We need the posts that hold a service robot's three steel decks apart. Facing deck surfaces are 144 mm apart on both tiers, with four posts to a tier. Each deck has an 8.4 mm hole on the post's axis and is 4 or 6 mm thick; an M8 x 20 button-head screw comes through it from the far side.

When a guest leans on the robot's tray, the worst post sees about 500 N of push and another about 250 N of pull. The battery's side passes 13 mm from the axis of the nearest post, so stay inside that radius. It works indoors, with some damp from cleaning. The fitter reaches the screw from one side only and must be able to stop the post from turning. Quantity: 960 a year.

The loads are small: 250 N on an M8 thread's 36.6 mm2 is 7 MPa. What matters is equal length and something to hold. I use bright hexagon bar, 16 across flats, so a spanner grips it anywhere and no flats need milling. Its corners reach 9.2 from the axis, inside the 13 allowed, and 4 mm of steel is left round the thread at the flats.

The bar is sawn, then faced to 144 and tapped M8 at both ends, in free-cutting steel because that is nearly all the work there is. Through a 4 mm deck the screw enters 16, so the thread is 18 deep. The ends are chamfered, which takes off the sharp corners where the post meets the deck's coating. Zinc plating deals with the damp.

The part in FreeCAD (millimetres):

```python
"""Pillar. Hexagon bar, which a spanner holds while its screws are tightened."""

import math

import FreeCAD as App
import Part
from FreeCAD import Vector

PITCH = {3: 0.5, 4: 0.7, 5: 0.8, 6: 1, 8: 1.25}
PILLAR_FLATS = 16
PILLAR_L = 144
PILLAR_THREAD = 18


def turned(*profile):
    """A piece turned about z from (diameter, z) corners."""
    points = [Vector(d / 2, 0, z) for d, z in profile]
    face = Part.Face(Part.makePolygon(points + points[:1]))
    return face.revolve(Vector(0, 0, 0), Vector(0, 0, 1), 360)


def blind_thread(size, depth):
    """The room of a blind tapped hole under the XY plane, with its drill's point."""
    r, tip = (size - PITCH[size]) / 2, depth + 4 * PITCH[size]
    return turned((0, 0), (size, 0), (size, -depth), (2 * r, -depth), (2 * r, 0.6 * r - tip), (0, -tip))


def end_threads(length, size, depth):
    thread = blind_thread(size, depth)
    return [thread.translated(Vector(0, 0, length)), thread.rotated(Vector(0, 0, 0), Vector(1, 0, 0), 180)]


PILLAR_END = [(PILLAR_FLATS - 0.5, 0), (PILLAR_FLATS + 3, 1)]

corner_r = PILLAR_FLATS / 2 / math.cos(math.radians(30))
corners = [
    Vector(corner_r * math.cos(math.radians(60 * i)), corner_r * math.sin(math.radians(60 * i)), 0)
    for i in range(6)
]
pillar = Part.Face(Part.makePolygon(corners + corners[:1])).extrude(Vector(0, 0, PILLAR_L))
pillar = pillar.common(turned((0, 0), *PILLAR_END, *[(d, PILLAR_L - z) for d, z in PILLAR_END[::-1]], (0, PILLAR_L)))
for thread in end_threads(PILLAR_L, 8, PILLAR_THREAD):
    pillar = pillar.cut(thread)

result = pillar.removeSplitter()
Part.show(result)
```
